Keep hands off the hot barrel of a hand-held rubber extruder. Datum is the barrel's rear face, forward positive.

The barrel is 50 across, aluminium, and up to 120 °C. At the rear, the cool housing has a recess of 57.4 diameter from 6.5 to 10. At the front, a steel cap on the barrel offers a 54.2 spigot from 126 to 130, then a 57 rim; your part is joined to it for good. A steel feed mouth, 32 × 16 with round ends, passes through on top, centred at 40, and is joined too. On the right-hand side a handle's neck, 17 across, passes through at 111.

Barrel and guard will warm up by different amounts. No fingertip may touch the barrel, and the outside should run as cool as it can. It gets knocked on tyre rims. Quantity: 1,200 yearly.

Sheet suits a long thin tube with many holes. DC01, 1.21 thick, is punched flat on a turret, rolled to 57 outside, welded along the underside, and powder coated once the cap and the feed mouth are welded on. It stands 2.3 off the barrel.

The holes let warm air out of that gap. They are 3 mm across, and the barrel lies 3.5 below the outer surface, so a fingertip can't reach it. The rows are staggered at 7.5 pitch and skip the seam, the feed mouth and the handle, which leaves plain metal for welding.

The tube runs from 7 to 130. Its front fits over the cap's spigot and is welded there. Its rear end sits loose in the housing's recess, with 0.5 behind it, so barrel and guard can grow differently. The feed mouth's opening has 0.3 of play for the weld jig, and the handle's hole is 18.

CAD program (FreeCAD, mm):

```python
"""Guard. Its origin is its own rear end, 7 in front of the barrel's rear face, with x forward and z up.

FEED_X, HANDLE_X and GUARD_X count from a point 249 behind the barrel's rear face.
"""

from math import dist, radians
import FreeCAD as App
import Part
from FreeCAD import Vector

FEED_X = 289
HANDLE_X = 360
GUARD_X = 256
SHEET = 1.21
GUARD_D, GUARD_L = 57, 123
VENT_D, VENT_PITCH, VENT_ROWS, VENT_COUNT, VENT_START = 3, 7.5, 28, 16, 6.75
MOUTH_L = 32
MOUTH_W = 16
OPENING_PLAY = 0.3
HANDLE_HOLE_D = 18


def radial(x, radius, angle):
    """A place on a cylinder about the x axis, with its z pointing outward."""
    turn = App.Placement(Vector(), App.Rotation(Vector(1, 0, 0), angle - 90))
    return turn * App.Placement(Vector(x, 0, radius), App.Rotation())


def vents():
    """Place along the guard and angle of each hole: staggered rows that keep off the seam, the mouth and the handle."""
    holes = []
    for row in range(1, VENT_ROWS):
        angle, odd = row * 360 / VENT_ROWS - 90, row % 2
        for k in range(VENT_COUNT - odd):
            x = VENT_START + (k + odd / 2) * VENT_PITCH
            by_mouth = dist((max(abs(x + GUARD_X - FEED_X) - (MOUTH_L - MOUTH_W) / 2, 0), radians(angle - 90) * GUARD_D / 2), (0, 0)) < MOUTH_W / 2 + 1.5 * VENT_D
            by_handle = dist((x + GUARD_X, radians(angle - 180) * GUARD_D / 2), (HANDLE_X, 0)) < HANDLE_HOLE_D / 2 + 1.5 * VENT_D
            if not (by_mouth or by_handle):
                holes.append((x, angle))
    return holes


guard = Part.makeCylinder(GUARD_D / 2, GUARD_L).cut(Part.makeCylinder(GUARD_D / 2 - SHEET, GUARD_L))
guard.rotate(Vector(), Vector(0, 1, 0), 90)

r = (MOUTH_W + OPENING_PLAY) / 2
x1 = FEED_X - GUARD_X - (MOUTH_L - MOUTH_W) / 2
x2 = FEED_X - GUARD_X + (MOUTH_L - MOUTH_W) / 2
slot = Part.Wire([
    Part.LineSegment(Vector(x1, -r, 0), Vector(x2, -r, 0)).toShape(),
    Part.Arc(Vector(x2, -r, 0), Vector(x2 + r, 0, 0), Vector(x2, r, 0)).toShape(),
    Part.LineSegment(Vector(x2, r, 0), Vector(x1, r, 0)).toShape(),
    Part.Arc(Vector(x1, r, 0), Vector(x1 - r, 0, 0), Vector(x1, -r, 0)).toShape(),
])
guard = guard.cut(Part.Face(slot).extrude(Vector(0, 0, GUARD_D)))

handle_hole = Part.makeCylinder(HANDLE_HOLE_D / 2, 10, Vector(0, 0, -5))
guard = guard.cut(handle_hole.transformed(radial(HANDLE_X - GUARD_X, GUARD_D / 2, 180).toMatrix()))

vent = Part.makeCylinder(VENT_D / 2, 4, Vector(0, 0, -2))
guard = guard.cut([vent.transformed(radial(x, GUARD_D / 2, angle).toMatrix()) for x, angle in vents()])

result = guard
Part.show(result)
```
